The customer's tools have a standard face, and the small arm that should carry them doesn't. I'd like an adapter between the two, 40 a year.

Arm side, all about one axis: a 10 mm pilot bore 3 mm deep, four M3 threads on a 16 mm circle, 6.5 mm deep, and a 3 mm pin hole, 5 mm deep, 9.5 mm from the axis, midway between two of the threads. The flange is 26 mm across; from 8 mm behind it the wrist widens to 44 mm. Tool side: ISO 9409-1-50-4-M6, which means four M6 on a 50 mm circle, a 31.5 mm pilot recess and a 6 mm pin hole on the same circle. The tool's angle must follow the arm's pin. The arm carries 0.5 kg at its flange, and whatever you weigh comes off that.

Weight comes first, so it is 6061-T6, turned from both ends, then bored and drilled on the mill and anodised.

A 75 mm disc, 10 mm thick, carries the tool face, and a 26 mm stem, as wide as the arm's flange, joins it to the arm. The standard's rim is 63 mm, so tools have to centre in the recess. The stem holds the disc 28 mm off the flange. The M6 holes go right through the disc, and at a 25 mm radius a long tool screw would otherwise have no clearance to the 44 mm wrist.

A 9.98 mm spigot, 2.5 mm long, centres the disc. A pressed 3 mm diamond pin sets the angle and leaves the centring to the spigot. The M3 screws go in from the tool side, down 6 mm counterbores that stop 7 mm above the flange, so M3 x 12 reaches 5 mm into the arm.

It weighs about 50 cm³ x 2.7 = 135 g, which leaves some 0.36 kg for tool and part.

CAD program (CadQuery, mm):

```python
"""Tool disc."""

from math import sqrt
import cadquery as cq

ARM_PCD = 16
DISC_D, DISC_T, DISC_STEM, DISC_L, DISC_NECK, DISC_EDGE = 75, 10, 26, 38, 7, 0.5
SPIGOT_D = 10
SPIGOT_L = 2.5
DISC_PIN_R = 9.5
DISC_PIN_L = 8
DISC_PIN_BORE = 2.98
TOOL_PCD, TOOL_SCREW, TOOL_PILOT, TOOL_PILOT_DEEP, TOOL_PIN = 50, 6, 31.5, 6, 6  # tool face to ISO 9409-1-50-4-M6
CLEAR = {3: 3.4, 4: 4.5, 5: 5.5, 6: 6.6, 8: 9, 10: 11}
COUNTER = {3: 6, 4: 8, 5: 9.5, 6: 11, 8: 15, 10: 18}


def make_tool_disc():
    """A spigot and a pin locate it on the arm's flange; its face centres, clocks and holds the tool."""
    spigot, pilot = SPIGOT_D / 2 - 0.01, TOOL_PILOT / 2
    return (
        cq.Workplane("XZ")
        .polyline([(0, -SPIGOT_L), (spigot - 0.4, -SPIGOT_L), (spigot, 0.4 - SPIGOT_L), (spigot, 0), (DISC_STEM / 2, 0), (DISC_STEM / 2, DISC_L - DISC_T),
                   (DISC_D / 2 - DISC_EDGE, DISC_L - DISC_T), (DISC_D / 2, DISC_L - DISC_T + DISC_EDGE), (DISC_D / 2, DISC_L - DISC_EDGE), (DISC_D / 2 - DISC_EDGE, DISC_L),
                   (pilot + 0.4, DISC_L), (pilot, DISC_L - 0.4), (pilot, DISC_L - TOOL_PILOT_DEEP), (0, DISC_L - TOOL_PILOT_DEEP)])
        .close()
        .revolve(360, (0, 0, 0), (0, 1, 0))
        .copyWorkplane(cq.Workplane("XY", origin=(0, 0, DISC_L)))
        .rarray(ARM_PCD / sqrt(2), ARM_PCD / sqrt(2), 2, 2)
        .cboreHole(CLEAR[3], COUNTER[3], DISC_L - DISC_NECK)
        .copyWorkplane(cq.Workplane("XY", origin=(0, 0, DISC_L)))
        .rarray(TOOL_PCD / sqrt(2), TOOL_PCD / sqrt(2), 2, 2)
        .hole(TOOL_SCREW)
        .copyWorkplane(cq.Workplane("XY", origin=(0, 0, DISC_L)))
        .pushPoints([(TOOL_PCD / 2, 0)])
        .hole(TOOL_PIN)
        .copyWorkplane(cq.Workplane("XY"))
        .pushPoints([(DISC_PIN_R, 0)])
        .circle(DISC_PIN_BORE / 2)
        .cutBlind(DISC_PIN_L / 2 + 1)
    )


result = make_tool_disc()
```
